Two copper jaws grip a fuse blade that carries 400 A alternating current. Copper loses its tension when warm, so a separate part must keep pressing them together.

Requirements, in mm from the pole's centre line and the underside of the copper foot:
- Press each jaw inward with about 170 N at height 35.5, where its outer face stands 7 from the centre line with the blade in.
- Follow each jaw through 0.6 of travel, 800 times.
- Pass outside the copper, which reaches 22.5 to each side low down and from height 12.6 turns 55° inward on an outside radius of 7.5.
- Lie under the foot and be held by the M6 screw that enters it from below.
- Go on over the jaws from the end, spread in a jig.
- Neighbouring poles are 65 apart and need 14 of air between live metal, so stay within 25.5 of the centre line.
- Form no closed magnetic loop round the current.
- 120,000 are needed yearly.

The force must last while warm, so this is spring steel strip, blanked and bent, then zinc coated. It is an omega, open at the top where the blade enters, so no steel ring closes round the current.

The strip is 2 mm thick and 20 mm wide. Its legs stand 23 mm from the centre line inside and 25 mm outside. That clears the copper's upright sides by 0.5 mm and leaves 15 mm to the next pole's spring. Higher up, both turn inward. Legs turned in by 45° would clear the copper by only 0.06 mm near height 18, which is less than bending can hold. So they turn in by 47°, which leaves 0.56 mm there.

Each leg is made to sit 2.7 mm further in than its working place. At an estimated 63 N/mm this gives 170 N, and 0.6 mm of jaw travel changes it by less than a quarter.

The weakest section is at the 6.6 mm screw hole: 170 × 36.5 / (13.4 × 2² / 6) = 695 MPa, which hardened spring steel bears. The bends have an 8 mm inside radius. Above the noses the tips turn outward, which gives the jig something to spread.

CAD program (build123d, mm):

```python
"""Jaw spring, drawn as it sits with a blade in the jaws; it is made with each nose 2.7 further in.

x starts at the pole's centre line, y at the middle of the switch and z at the underside of the copper foot.
"""

from build123d import *

BLADE_T = 6
SCREW_Y = 63.5
COPPER = 4
JAW_GAP = BLADE_T - 0.06  # sized on a blade and drawn so; without it, their spring shuts the jaws to 4.8
SPRING_T, SPRING_R, SPRING_Y, SPRING_HALF, SPRING_NOSE, SPRING_TIP = 2, 8, (53.5, 73.5), 24, 35.5, 8
SPRING_LEAN = 1.0724  # tangent of 47 degrees; at 45 the legs would all but touch the copper's knees
SCREW_HOLE = 6.6


def both_sides(points):
    return [*points, *[(-x, y) for x, y in reversed(points)]]


def spring_line():
    """Corners of the middle line of one leg, whose nose bears on the jaw."""
    nose = JAW_GAP / 2 + COPPER + SPRING_T + SPRING_R - (SPRING_R + SPRING_T / 2) * (1 + SPRING_LEAN ** 2) ** 0.5
    return [(SPRING_HALF, -SPRING_T / 2), (SPRING_HALF, SPRING_NOSE - (SPRING_HALF - nose) / SPRING_LEAN), (nose, SPRING_NOSE),
            (nose + SPRING_TIP, SPRING_NOSE + SPRING_TIP / SPRING_LEAN)]


def lyre(line, thickness, radius, y):
    """A strip bent to a U with two like legs."""
    with BuildPart() as strip:
        with BuildSketch(Plane.XZ.offset(-y[1])):
            with BuildLine():
                FilletPolyline(*both_sides(line[::-1]), radius=radius + thickness / 2)
            trace(line_width=thickness)
        extrude(amount=y[1] - y[0])
    return strip.part


with BuildPart() as spring:
    add(lyre(spring_line(), SPRING_T, SPRING_R, SPRING_Y))
    with Locations((0, SCREW_Y)):
        Hole(SCREW_HOLE / 2)

result = spring.part
```
